- Holds the left side of a small quadcopter's camera and guards it from the side. An opposite-hand part holds the other side.
- Datum: axis of the front left post at the lower plate. The post is 5 mm across and 35 mm tall, with the top plate resting on it and ending 3.5 mm ahead of its axis.
- The camera's side face lies 1.9 mm inboard of that axis. Its pivot, an M2 thread 3.4 mm deep, is 13.8 mm ahead and 21 mm up. The case is 19 mm square, with its four fore-and-aft edges bevelled 2.6 mm, and reaches 7.8 mm behind the pivot.
- The tilt is set by hand from level to 40 degrees up, must hold by itself, and must stop at both ends.
- A propeller 88.9 mm across turns about an axis 45.2 mm outboard and 33 mm ahead; its tips pass 15 mm up.
- Crash: 10 N from the camera (10 g, in a 1 m fall stopped within 10 mm), plus knocks.
- 300 a year. No elastic plastics.

Sintered PA12 suits a shape with a sleeve, a guard and a stop in one piece, and 300 a year pays for no mould.

- The guard is a 2.1 mm wall against the camera's side. An M2 screw clamps it there, and friction holds the tilt. Two windows lighten it. The camera's 10 N in a crash, taken sideways by this wall alone, bends it at under 10 MPa, and PA12 bears over 40.
- Its outer edge is chamfered 0.9 mm, and the blade tips pass about 2 mm away.
- A 2 mm rib behind the camera has one face upright and one at 40 degrees. The case meets one at each end of its tilt.
- The 7 mm sleeve runs up to the top plate, which sets its height. Nylon will not stretch over a post, so the bore is a loose 5.3 mm with three short ribs near each end, reamed to 4.96 mm. The two sets stand 25.5 mm apart and keep the cheek upright.

It is sintered standing, so the sleeve comes out round.

The part in build123d (millimetres):

```python
"""Cheek left. A guard for the camera, with a sleeve for the front post; the top plate pushes it to its height.

The origin is the craft's centre, 10 mm below the top of the lower plate. The nose points to -y, the craft's left to +x; the post's axis meets the plate at (11.4, -23.6, 10).
"""

import math
from build123d import *

DECK = 10
M2_CLEAR = 2.2
POST_D, POST_L = 5, 35
FRONT_POST = (11.4, -23.6)
TOP_Z = DECK + POST_L
CAMERA_W = 19  # mates with micro camera mounts: 19 wide, M2 in each side
CAMERA_BACK = 7.8
PIVOT = (-37.4, 31)
TILT_MOST = 40
CHEEK_T, CHEEK_EDGE = 2.1, 0.9
SLEEVE_D = 7
GRIP, BORE_RELIEF, BORE_CHAMFER = 0.04, 0.34, 0.3  # the ribs are reamed this much under the post; the bore is this much wider than they are
REAM_STOCK = 0.25  # the ribs are drawn as sintered, with this much on the diameter for the reamer
RIBS, RIB_ARC, RIB_L, RIB_RAMP, RIB_INSET = 3, 20, 1.5, 0.6, 2
CHEEK_Z = 15.5
CHEEK_OUTLINE = [(-25, CHEEK_Z, 0), (-25, 44, 0), (-33, 47, 14), (-43, 45.4, 14), (-52.4, 36.3, 6), (-42.1, 20.3, 10), (-38, CHEEK_Z, 0)]
CHEEK_UPPER = [(-46, 43.2, 1.3), (-27.3, 33.8, 2.8), (-27.3, 41, 2), (-34, 43.6, 10)]
CHEEK_LOWER = [(-41.8, 20.8, 2.7), (-27.3, 20.8, 1.7), (-27.3, 24.4, 1.7), (-41.8, 26.9, 2.7)]
CHEEK_HOLE = (-43.1, 36.3, 3)
CHEEK_SLOT = (-38.8, 12, 1.8)
STOP_T, STOP_Z = 2, 25.5  # rib inside a cheek that ends the camera's tilt both ways
UP = (Align.CENTER, Align.CENTER, Align.MIN)


def outline(corners):
    """A sketch from corners (x, y, radius)."""
    with BuildSketch() as sketch:
        with BuildLine():
            Polyline(*[c[:2] for c in corners], close=True)
        make_face()
        for x, y, radius in corners:
            if radius:
                fillet(sketch.vertices().sort_by_distance((x, y, 0))[0], radius)
    return sketch.sketch


def half_section(points):
    """The section (radius, z) of a round piece, in the XZ plane."""
    with BuildSketch(Plane.XZ) as sketch:
        with BuildLine():
            Polyline(*points, close=True)
        make_face()
    return sketch.sketch


def grip_bore(d, low, high, bands, rib_length=RIB_L):
    """The room inside a sleeve, from z low to high: a loose bore with chamfered mouths, less a set of ramped ribs at each height in bands, which are reamed to d."""
    r, land, half = (d + BORE_RELIEF) / 2, (d - REAM_STOCK) / 2, rib_length / 2
    with BuildPart() as rib:
        revolve(half_section([(land, -half), (land, half), (r, half + RIB_RAMP), (r + 0.1, 0), (r, -half - RIB_RAMP)]), revolution_arc=RIB_ARC)
    with BuildPart() as bore:
        revolve(half_section([(0, low), (r + BORE_CHAMFER, low), (r, low + BORE_CHAMFER), (r, high - BORE_CHAMFER), (r + BORE_CHAMFER, high), (0, high)]))
        with Locations(*[(0, 0, z) for z in bands]):
            with PolarLocations(0, RIBS, 90 - RIB_ARC / 2):
                add(rib.part, mode=Mode.SUBTRACT)
    return bore.part


side = Plane.YZ.offset(CAMERA_W / 2)
with BuildPart() as cheek:
    with BuildSketch(side):
        add(outline(CHEEK_OUTLINE))
        add(outline(CHEEK_UPPER), mode=Mode.SUBTRACT)
        add(outline(CHEEK_LOWER), mode=Mode.SUBTRACT)
        with Locations(CHEEK_HOLE[:2]):
            Circle(CHEEK_HOLE[2] / 2, mode=Mode.SUBTRACT)
        with Locations((CHEEK_SLOT[0], PIVOT[1])):
            SlotOverall(*CHEEK_SLOT[1:], mode=Mode.SUBTRACT)
        with Locations(PIVOT):
            Circle(M2_CLEAR / 2, mode=Mode.SUBTRACT)  # seat of the screw
    extrude(amount=CHEEK_T, dir=(1, 0, 0))
    chamfer(cheek.faces().sort_by(Axis.X)[-1].outer_wire().edges().sort_by(Axis.Y)[:-1], CHEEK_EDGE)
    face_y, back_y = PIVOT[0] + CAMERA_BACK, FRONT_POST[1] - 1
    knee_z = PIVOT[1] - CAMERA_BACK * math.tan(math.radians(TILT_MOST / 2))
    with BuildSketch(side):
        Polygon((face_y, STOP_Z), (back_y, STOP_Z - back_y + face_y), (back_y, knee_z + (back_y - face_y) / math.tan(math.radians(TILT_MOST))), (face_y, knee_z), align=None)
    extrude(amount=STOP_T, dir=(-1, 0, 0))
    with Locations((*FRONT_POST, CHEEK_Z)):
        Cylinder(SLEEVE_D / 2, TOP_Z - CHEEK_Z, align=UP)
    with Locations(FRONT_POST):
        add(grip_bore(POST_D - GRIP, CHEEK_Z, TOP_Z, (CHEEK_Z + RIB_INSET, TOP_Z - RIB_INSET)), mode=Mode.SUBTRACT)

result = cheek.part
```
